Where a robot's cables pass through a joint, they twist inside a hollow steel spigot and would chafe on its edges. We need a lining for it.
- Spigot: 48 mm bore, 34 mm long; its top face is the datum and carries two M3 threads on a 56 mm circle.
- Screws with washers on that face begin 34.5 mm from the axis.
- Cables and air tubes fill a 32 mm circle, and plugs up to 30 mm wide are threaded through one at a time.
- The joint turns up to 152° each way, all day; the cables are greased.
- The cables bend away just above the top face, and hang free below.
- It must come out for replacement with the spigot in place.

1,200 a year, two in each robot.

Greased cables rub here for the robot's whole life, so the lining is acetal: smooth, hard-wearing and unharmed by grease. It is a plain round shape, turned from tube without a mould.

The outside is 47.8 mm, a loose fit that slides out by hand. The 42 mm bore leaves 5 mm all round the bundle and lets the 30 mm plugs through, with a 2.9 mm wall. The sleeve runs 4 mm past the spigot's lower end, so no cable can touch the steel edge.

Both mouths are rounded: 3 mm at the top, where the cables bend away, and 1.5 mm at the bottom, where they hang straight. A rim, 66 mm across and 3 mm thick, takes the two M3 screws and stays 1.5 mm inside the neighbouring screws' washers.

The part in build123d (millimetres):

```python
"""Cable sleeve. The spigot's top face, on which the rim lies, is at z = 14."""

import math
from build123d import *

LEAD_IN = 0.5
CLEAR = {3: 3.4, 4: 4.5, 5: 5.5, 6: 6.6, 8: 9, 10: 11}
CENTRE = [(0, 0)]


def ring(circle, count, first=0, x=0):
    """Places on a bolt circle."""
    turns = [math.radians(first + 360 * k / count) for k in range(count)]
    return [(x + circle / 2 * math.cos(t), circle / 2 * math.sin(t)) for t in turns]


SPIGOT_BORE = 48
SPIGOT_FLANGE = 4
SLEEVE_SCREWS = ring(56, 2, 90)
SLEEVE_BORE, SLEEVE_PLAY, SLEEVE_RIM_D, SLEEVE_RIM, SLEEVE_END = 42, 0.2, 66, 3, -24
HEAD_FLOOR = 10
CUT = Mode.SUBTRACT
STANDING = (Align.CENTER, Align.CENTER, Align.MIN)
FLIP = Rot(0, 180, 0)


def places(spots, z, down=False, on=Location()):
    """A place at each spot on the height z; its own z axis leaves the face."""
    return [on * Pos(x, y, z) * (FLIP if down else Location()) for x, y in spots]


def polygon(points, plane=Plane.XY, radius=0):
    with BuildSketch(plane) as sketch:
        Polygon(*points, align=None)
        if radius:
            fillet(sketch.vertices(), radius)
    return sketch.sketch


def boss(d, z0, z1, spots=CENTRE, mode=Mode.ADD):
    with Locations(*places(spots, min(z0, z1))):
        Cylinder(d / 2, abs(z1 - z0), align=STANDING, mode=mode)


def bore(d, z0, z1, spots=CENTRE):
    boss(d, z0, z1, spots, CUT)


def turned(profile):
    """A profile (radius, z), revolved about z."""
    revolve(polygon(profile, Plane.XZ), Axis.Z)


C = LEAD_IN
SPIGOT_TOP = HEAD_FLOOR + SPIGOT_FLANGE
SLEEVE_TOP, SLEEVE_D, SLEEVE_MOUTH = SPIGOT_TOP + SLEEVE_RIM, SPIGOT_BORE - SLEEVE_PLAY, (3, 1.5)
SLEEVE_OUTSIDE = [(SLEEVE_D / 2 - C, SLEEVE_END), (SLEEVE_D / 2, SLEEVE_END + C), (SLEEVE_D / 2, SPIGOT_TOP), (SLEEVE_RIM_D / 2, SPIGOT_TOP)]

with BuildPart() as sleeve:
    turned([(0, SLEEVE_END), *SLEEVE_OUTSIDE, (SLEEVE_RIM_D / 2, SLEEVE_TOP), (0, SLEEVE_TOP)])
    bore(SLEEVE_BORE, SLEEVE_END, SLEEVE_TOP)
    for end, radius in zip((-1, 0), SLEEVE_MOUTH):
        fillet(sleeve.edges().filter_by(GeomType.CIRCLE).group_by(Axis.Z)[end].sort_by(SortBy.RADIUS)[0], radius)
    bore(CLEAR[3], SPIGOT_TOP, SLEEVE_TOP, SLEEVE_SCREWS)

result = sleeve.part
```
